We need the upright of a robot's pedestal. It joins a 780 mm square floor plate, 20 thick, to a 400 mm square mounting plate, 25 thick, and holds their facing sides 340 mm apart. Both plates are mild steel and centred on the robot's axis.

From that axis, the robot's four M16 foot screws sit at ±150 mm both ways and end inside the mounting plate, in threads that run right through it. Two screw heads under that plate, at 185 mm to one side, must stay within reach of a key, so keep everything within 170 mm of the axis on that side.

The robot weighs 290 kg with its load. In work it tips the column with 2450 N m in any direction, and with about 7000 N m in a crash. In work the column's bending may move a point 2 m out by no more than 0.1 mm. It stands indoors in grinding dust. 600 a year.

Stiffness decides the section, not strength. The load tips any way, so a square tube suits, and it needs only two saw cuts.

A 300 x 300 x 10 tube has I = (300⁴ - 280⁴) / 12 = 163 million mm⁴. Over 340 mm, 2450 N m turns its top by 2.45e6 x 340 / (210,000 x 1.63e8) = 0.000024 rad, or 0.05 mm at 2 m. A 200 x 10 tube has 46 million mm⁴ and would give 0.17 mm, over the limit. In a crash the 300 tube sees 7.0e6 / 1.09e6 = 6 MPa.

At 300 mm its faces lie 150 mm from the axis, in line with the foot screws, so that the mounting plate hardly bends between screw and wall. They also leave 35 mm to the centres of the two screw heads.

S235 welds to both plates without preheating. At the top, weld only the 260 mm flat of each side and leave the rounded corners open: the M16 threads come out under the plate 0.3 mm from those corners, and a weld there would run into them. The ends are cut square at 340 mm, and there are no holes. The corners keep the tube's own 20 mm radius.

CAD program (CadQuery, mm):

```python
"""Pedestal column. Square tube, EN 10219."""

import cadquery as cq

COLUMN_H = 340
COLUMN, COLUMN_WALL, COLUMN_R = 300, 10, 20

bore = (
    cq.Workplane("XY")
    .rect(COLUMN - 2 * COLUMN_WALL, COLUMN - 2 * COLUMN_WALL)
    .extrude(COLUMN_H)
    .edges("|Z")
    .fillet(COLUMN_R - COLUMN_WALL)
)

result = (
    cq.Workplane("XY")
    .rect(COLUMN, COLUMN)
    .extrude(COLUMN_H)
    .edges("|Z")
    .fillet(COLUMN_R)
    .cut(bore)
)
```
